- One of three jaws in a 50 mm self-centring chuck. It grips stock of 2 to 17 mm and, turned end for end, discs of 40 mm.
- Datum: the chuck's axis, and the jaw's sole as height 0.
- Slot: 9 mm wide, open at the chuck's face 11.3 mm up. Ribs on both sides, 5.7 apart, fill heights 2.32 to 9.28.
- Scroll: a spiral ridge 1.8 wide, advancing 4 mm a turn, its top 0.2 below the sole and its floor 2.7 below. Its innermost flank has a radius of about 14.5 mm.
- With the nose 2.3 mm from the axis, the gap between the spiral's turns crosses this slot at a radius of 19.1 mm.
- Force: 1.1 kN at the nose, at any height. The jaw then leans back about 0.17 degrees in its slot.
- Work must run true within 0.05 mm.
- The jaw must be told from its two neighbours, which have other tooth positions.
- 1,000 a year, among chips and oil.

The jaw needs hard faces on a core that survives knocks, so it is 16MnCr5: milled, case-hardened, then ground. The nose is ground last, in its own chuck under load. Because the loaded jaw leans back, the free jaw's tip ends up 0.08 mm proud of its foot, and it bears along its full height when it grips.

It is 28 long and 8.96 wide. Both ends are bevelled to a 1.7 mm land, so three noses close to about 1 mm. Grooves 7 high in the flanks ride on the ribs. Their corners are rounded to 0.5 mm for the quench.

Five teeth under the sole, 4 mm apart, start 4.8 mm from the nose to suit this slot. They are lens-shaped with 13 mm flanks, rounder than the spiral, and skewed 3 degrees to its lead so that they bear near their middle.

The top steps down from 26.4 to 21.2 and 16 mm. Reversed, the outer riser takes a 40 mm disc. One dot in the groove marks the jaw.

The part in CadQuery (millimetres):

```python
"""Jaw 1: x runs outward from the nose, not from the chuck's axis; the sole lies on z = 0."""

import math
import cadquery as cq

CHUCK_TURN, SLOT_ANGLES = -61, (0, 120, 240)  # degrees about the chuck's axis
JAW_ANGLES = [CHUCK_TURN + angle for angle in SLOT_ANGLES]  # jaws 1, 2, 3
LEAD = 4
SPIRAL_BASE = LEAD / math.tau  # the spiral unwinds from a circle of this radius
SPIRAL_R0 = 21.8
JAW_W, JAW_L, JAW_FIT, JAW_LAND, JAW_BEVEL_L = 9, 28, 0.04, 1.7, 3
JAW_STEPS = [(JAW_L, 16), (20, 21.2), (11.5, 26.4)]  # each step's reach from the nose, and height above the sole
GUIDE_Z, GUIDE_H, WEB_W = 2.3, 7, 4.5
GUIDE_R = 0.5
RISER_CORNER, SAW_DEPTH, SAW_PITCH, SAW_ANGLE = 1.2, 1.2, 2.6, 60
NOSE_GROOVES, NOSE_GROOVE_DEPTH, NOSE_GROOVE_ANGLE = (12, 16, 20, 24), 1.8, 60
JAW_LEAN = 0.17  # a loaded jaw leans back so far on its ribs; its nose is ground like that, in its own chuck, and so bears all along
NOSE_TAPER = JAW_STEPS[-1][1] * math.tan(math.radians(JAW_LEAN))  # the free jaw's tip stands this much proud of its foot
MARK_R, MARK_DEPTH, MARK_PITCH = 1, 0.4, 3  # one to three dots pair each jaw with its slot; reversed, jaws 1 and 3 change places
TOOTH_T = 2
TOOTH_W = 7.5
TOOTH_H = 2.3
TOOTH_R = 13
TOOTH_COUNT = 5
TOOTH_SKEW = -math.degrees(math.asin(SPIRAL_BASE / (TOOTH_R - TOOTH_T / 2)))  # to suit the lead: at any opening each bears near its middle
JAW_OPEN = 2.3


def jaw_teeth(number):
    """The teeth's middles, from the nose: each jaw's lie a third of the lead further out than the one's before."""
    last = SPIRAL_R0 + LEAD * JAW_ANGLES[number - 1] / 360 + LEAD / 2 - JAW_OPEN
    return [last - LEAD * k for k in range(TOOTH_COUNT)][::-1]


def jaw_marks(number):
    """The dots in a jaw's guide groove, from the nose."""
    return [JAW_L / 2 + (k - (number - 1) / 2) * MARK_PITCH for k in range(number)]


def jaw_outline(stock=0):
    """A jaw seen from its steps, anticlockwise: both ends are bevelled to a land. Stock lies on flanks and lands."""
    side = (JAW_W - JAW_FIT) / 2 + stock
    slope = ((JAW_W - JAW_FIT) - JAW_LAND) / 2 / JAW_BEVEL_L
    land, knee = JAW_LAND / 2 - stock * slope, JAW_BEVEL_L + stock / slope
    half = [(-stock, land), (knee, side), (JAW_L - knee, side), (JAW_L + stock, land)]
    return [(x, -y) for x, y in half] + half[::-1]


number = 1

top, side = JAW_STEPS[-1][1], (JAW_W - JAW_FIT) / 2
saw_h = SAW_DEPTH * math.tan(math.radians(SAW_ANGLE))
mouth = NOSE_GROOVE_DEPTH * math.tan(math.radians(NOSE_GROOVE_ANGLE / 2))

jaw = cq.Workplane("XY").polyline(jaw_outline()).close().extrude(top)

for (_, tread), (reach, _) in zip(JAW_STEPS, JAW_STEPS[1:]):
    step = (  # a step, with the corners of its riser taken off
        cq.Workplane("XY", origin=(0, 0, tread))
        .polyline([
            (reach, side - RISER_CORNER), (reach, RISER_CORNER - side), (reach - 2 * RISER_CORNER, -side - RISER_CORNER),
            (JAW_L + 1, -JAW_W), (JAW_L + 1, JAW_W), (reach - 2 * RISER_CORNER, side + RISER_CORNER),
        ])
        .close()
        .extrude(top)
    )
    jaw = jaw.cut(step)
    for z in (tread, tread + SAW_PITCH):  # saw teeth in the riser
        saw = (
            cq.Workplane("XZ", origin=(reach, 0, z))
            .polyline([(-SAW_DEPTH, 0), (0, 0), (0, saw_h)])
            .close()
            .extrude(JAW_W, both=True)
        )
        jaw = jaw.cut(saw)

# the nose's ground land
land = (
    cq.Workplane("XZ")
    .polyline([(-1, 0), (NOSE_TAPER, 0), (0, top), (-1, top)])
    .close()
    .extrude(JAW_W, both=True)
)
jaw = jaw.cut(land)

# V grooves in the nose
for z in NOSE_GROOVES:
    groove = (
        cq.Workplane("XZ", origin=(0, 0, z))
        .polyline([(0, -mouth), (NOSE_GROOVE_DEPTH, 0), (0, mouth)])
        .close()
        .extrude(JAW_W, both=True)
    )
    jaw = jaw.cut(groove)

# guide grooves
guides = (
    cq.Workplane("YZ")
    .pushPoints([(s * (WEB_W + JAW_W) / 2, GUIDE_Z + GUIDE_H / 2) for s in (-1, 1)])
    .rect(JAW_W, GUIDE_H)
    .extrude(JAW_L)
    .edges("|X")
    .fillet(GUIDE_R)
)
jaw = jaw.cut(guides)

marks = (
    cq.Workplane("XY")
    .pushPoints([(x, WEB_W / 2 + MARK_R - MARK_DEPTH, GUIDE_Z + GUIDE_H / 2) for x in jaw_marks(number)])
    .sphere(MARK_R)
)
jaw = jaw.cut(marks)

# both flanks are rounder than the spiral's innermost turn
tooth_end = math.sqrt(TOOTH_R**2 - (TOOTH_W / 2) ** 2) - (TOOTH_R - TOOTH_T / 2)  # half the thickness at a tooth's ends
tooth = (
    cq.Workplane("XY")
    .moveTo(tooth_end, -TOOTH_W / 2)
    .threePointArc((TOOTH_T / 2, 0), (tooth_end, TOOTH_W / 2))
    .lineTo(-tooth_end, TOOTH_W / 2)
    .threePointArc((-TOOTH_T / 2, 0), (-tooth_end, -TOOTH_W / 2))
    .close()
    .extrude(-TOOTH_H)
    .rotate((0, 0, 0), (0, 0, 1), TOOTH_SKEW)
)
for x in jaw_teeth(number):
    jaw = jaw.union(tooth.translate((x, 0, 0)))

result = jaw
```
